Four of these hang under a drone's body, two on each side, and carry a battery tray and two payload rails, one on each side; 1,600 are made a year. Measured from the body's centre line and the underside of its bottom plate, M3 screws come down at x = 50 and 64 mm, reaching 6 mm; the tray's upper face lies 88 mm down with an M3 screw coming up at x = 62.5; the 12 mm rail runs fore and aft at x = 77.5, 106 mm down, in a rubber grommet made for a 16 mm hole in a 6 mm panel; and a battery 116 mm wide, from 21 to 86 mm down, slides in along the centre line. The floor of the body's lower shell lies from 7.4 to 9 mm down, and each piece passes it through an opening from x = 44.5 to 69.5, 8.5 mm wide fore and aft. At a 3 g landing each piece carries 37 N from the rail and 21 N from the tray.

The grommet wants a 6 mm panel, so the whole piece is a 6 mm profile, milled from 6061 plate, with only the threaded holes across it.

A straight bar 8 mm wide drops directly above the rail, so the payload pulls along it. The neck between bar and foot, about 6 mm deep, bends most: 37 N x 12.5 mm = 0.46 N m, or 13 MPa. Threads and handling size the piece, not strength.

The tray screws to a ledge that reaches in from the bar and is 8 mm deep, tapped right through. The ledge ends at x = 59.5, which leaves the battery 1.5 mm on each side as it slides in.

At the top a foot spans both plate screws. Down to 10 mm it keeps within x = 46 to 68, so it passes the shell's opening with over 1 mm on each side, and the neck runs outboard below the shell. The load lies outboard of them, so the outer screw pulls most, about 84 N, and both threads are 8.5 mm deep. Round the 16 mm hole an eye of 23 mm leaves a 3.5 mm wall.

The part in CadQuery (millimetres):

```python
"""Hanger. Origin on the body's centre line, under the bottom plate; it hangs toward -z."""

import cadquery as cq

M3 = 3
BATTERY = (116, 184, 65)  # two rows of six cells on edge; it slides in level, between the hangers' ledges
BATTERY_DROP, BATTERY_PAD = 21, 2  # below the bottom plate
TRAY_DROP = BATTERY_DROP + BATTERY[2] + BATTERY_PAD
RAIL_X = 77.5
RAIL_DROP = 106
HANGER_T = 6
HANGER_BAR = 8
HANGER_SCREWS = (50, 64)
HANGER_TAP = 8.5
LEDGE_X = BATTERY[0] / 2 + 1.5
TRAY_SCREW_X = LEDGE_X + M3
GROMMET_HOLE = 16
HANGER_EYE_D = 23

(inner, outer), bar_in, bar_out = HANGER_SCREWS, RAIL_X - HANGER_BAR / 2, RAIL_X + HANGER_BAR / 2
side = [
    (inner - 4, 0), (inner - 4, -12), (outer - 2, -14), (bar_in, -25),
    (bar_in, HANGER_BAR - TRAY_DROP), (LEDGE_X, HANGER_BAR - TRAY_DROP), (LEDGE_X, -TRAY_DROP), (bar_in, -TRAY_DROP),
    (bar_in, -RAIL_DROP), (bar_out, -RAIL_DROP), (bar_out, -22), (outer + 4, -12), (outer + 4, 0),
]
eye = cq.Workplane("XZ").center(RAIL_X, -RAIL_DROP).circle(HANGER_EYE_D / 2).extrude(HANGER_T / 2, both=True)
grommet_hole = cq.Workplane("XZ").center(RAIL_X, -RAIL_DROP).circle(GROMMET_HOLE / 2).extrude(HANGER_T, both=True)
hanger_taps = cq.Workplane("XY").pushPoints([(x, 0) for x in HANGER_SCREWS]).circle(M3 / 2).extrude(-HANGER_TAP)
tray_hole = cq.Workplane("XY", origin=(TRAY_SCREW_X, 0, -TRAY_DROP)).circle(M3 / 2).extrude(HANGER_BAR)

hanger = (
    cq.Workplane("XZ")
    .polyline(side)
    .close()
    .extrude(HANGER_T / 2, both=True)
    .union(eye)
    .edges("|Y")
    .filter(lambda e: -RAIL_DROP + 5 < e.Center().z < -5 and e.Center().x > LEDGE_X + 1)
    .fillet(3)
    .cut(grommet_hole)
    .cut(hanger_taps)
    .cut(tray_hole)
)

result = hanger
```
